A classroom robot's hand-sized controller plugs on to a dock, and this part is the lower half of its case. From the middle of the seam, with y to the rear, the upper half measures 86 × 35 mm with 3 mm corners, an 82.8 × 31.8 mm board, 1.2 mm thick, is centred on the seam, and 2 × 8 mm thread-forming screws come from below at (±38.8, ±13.3). The dock's face lies 6.2 mm below the seam and carries an 18.2 × 5 mm connector at (0, 10.8), two 3.5 mm pegs 5.4 mm tall, which taper upward by 0.6° a side, at (±8, −11), and two hooks 5 mm wide and 1.6 mm thick at y = −12.5, which stand with their outer faces at x = ±30, bend inward by 0.6 mm and then catch outward at x = ±30.3, 1.4 mm above that face. The connector alone locates the controller, so the pegs need 0.3 mm of freedom all round; pupils plug it in by hand, and 50,000 are made a year.

Only one feature may locate the controller, so every opening in this floor is larger than what enters it. The peg holes are 4.1 mm at the mouth for 3.5 mm pegs, with a 0.5 mm chamfer that finds the pegs first. The connector's opening is 19.6 × 6.4 mm, 0.7 mm clear all round.

The hooks settle the floor's thickness at 1.4 mm, because that is where they catch. Their holes run from x = 27.2 to 30.3 mm, which leaves room for a hook to bend inward as it enters.

The part is moulded in PC, which stands the repeated snapping at those edges. It parts at the seam and has 1.4 mm walls, drafted by 1° and rounded inside.

Sleeves round the peg holes rise to the board and support it between the corner screws. Four wells at the corners sink the screw heads, so the case sits flat on the dock.

The model, in CadQuery:

```python
"""Controller base."""

import cadquery as cq

GRID = 8
DRAFT, FINE_DRAFT = 1, 0.6
SIDES = (1, -1)
LEAD_IN = 0.5
SHIELD_HALF = 43
SHIELD_REAR_R = 3
CONTROLLER_HALF = 17.5
CONTROLLER_BOTTOM = -6.2
SMALL_WALL, SMALL_BOARD, SMALL_SEAT = 1.4, 1.2, -2.6
CONTROLLER_SCREWS = [(s * 38.8, t * 13.3) for s in SIDES for t in SIDES]
DOCK_AT = (0, 10.8)
DOCK_SIZE = (18.2, 5, 8.5)
PEGS = [(s * GRID, -11) for s in SIDES]
PEG = 3.5
DOCK_FLOAT = 0.3
HOOK_X = 30
HOOK_Y = -12.5
HOOK_THICK = 1.6
HOOK_WIDTH = 5
TAP_CLEAR = 2.3
TAP_HEAD = 4.2


def patch(width, length, radius):
    return cq.Sketch().rect(width, length).vertices().fillet(radius)


def posts(points, diameter, z0, z1, draft=0):
    """Round bosses or holes of that diameter at z0, which narrow toward z1 by the draft."""
    return (
        cq.Workplane("XY", origin=(0, 0, z0))
        .pushPoints(points)
        .circle(diameter / 2)
        .extrude(z1 - z0, taper=draft)
    )


SMALL_FACE = SMALL_BOARD / 2


def controller_edge(inset=0):
    return patch(2 * (SHIELD_HALF - inset), 2 * (CONTROLLER_HALF - inset), SHIELD_REAR_R - inset)


def half_shell(edge, height, wall, radius):
    """A drafted block below z = 0, with the corner round its floor rounded."""
    return (
        cq.Workplane("XY")
        .placeSketch(edge(wall))
        .extrude(height + wall, taper=DRAFT)
        .faces("<Z")
        .edges()
        .fillet(radius)
    )


# Half of a small case, open at z = 0
base = half_shell(controller_edge, CONTROLLER_BOTTOM, 0, 1).cut(
    half_shell(controller_edge, CONTROLLER_BOTTOM, SMALL_WALL, SMALL_WALL / 2)  # rounded inside by half the wall
)

# Wells for the heads of the case screws, with the bosses on which the board lies
base = (
    base.union(posts(CONTROLLER_SCREWS, TAP_HEAD + 2.6, CONTROLLER_BOTTOM + 1, -SMALL_FACE, DRAFT))
    .cut(posts(CONTROLLER_SCREWS, TAP_HEAD + 0.1, CONTROLLER_BOTTOM, SMALL_SEAT, FINE_DRAFT))
    .cut(posts(CONTROLLER_SCREWS, TAP_CLEAR, SMALL_SEAT, 0))
)

# Peg sockets, with chamfered mouths
peg_hole = PEG + 2 * DOCK_FLOAT
base = (
    base.union(posts(PEGS, PEG + 3, CONTROLLER_BOTTOM + 1, -SMALL_FACE, FINE_DRAFT))
    .cut(posts(PEGS, peg_hole, CONTROLLER_BOTTOM, -SMALL_FACE, FINE_DRAFT))
    .cut(posts(PEGS, peg_hole + 2 * LEAD_IN, CONTROLLER_BOTTOM, CONTROLLER_BOTTOM + LEAD_IN + 0.2, 45))
)

# Openings in the floor for the dock and the hooks
hook_inner, hook_outer = HOOK_X - HOOK_THICK - 1.2, HOOK_X + DOCK_FLOAT
dock_opening = (
    cq.Workplane("XY", origin=(*DOCK_AT, CONTROLLER_BOTTOM))
    .placeSketch(patch(DOCK_SIZE[0] + 1.4, DOCK_SIZE[1] + 1.4, 0.3))
    .extrude(1.5 * SMALL_WALL)
)
base = base.cut(dock_opening)
for s in SIDES:
    hook_hole = (
        cq.Workplane("XY", origin=(s * (hook_inner + hook_outer) / 2, HOOK_Y, CONTROLLER_BOTTOM))
        .placeSketch(patch(hook_outer - hook_inner, HOOK_WIDTH + 0.8, 0.3))
        .extrude(1.5 * SMALL_WALL)
    )
    base = base.cut(hook_hole)

result = base
```
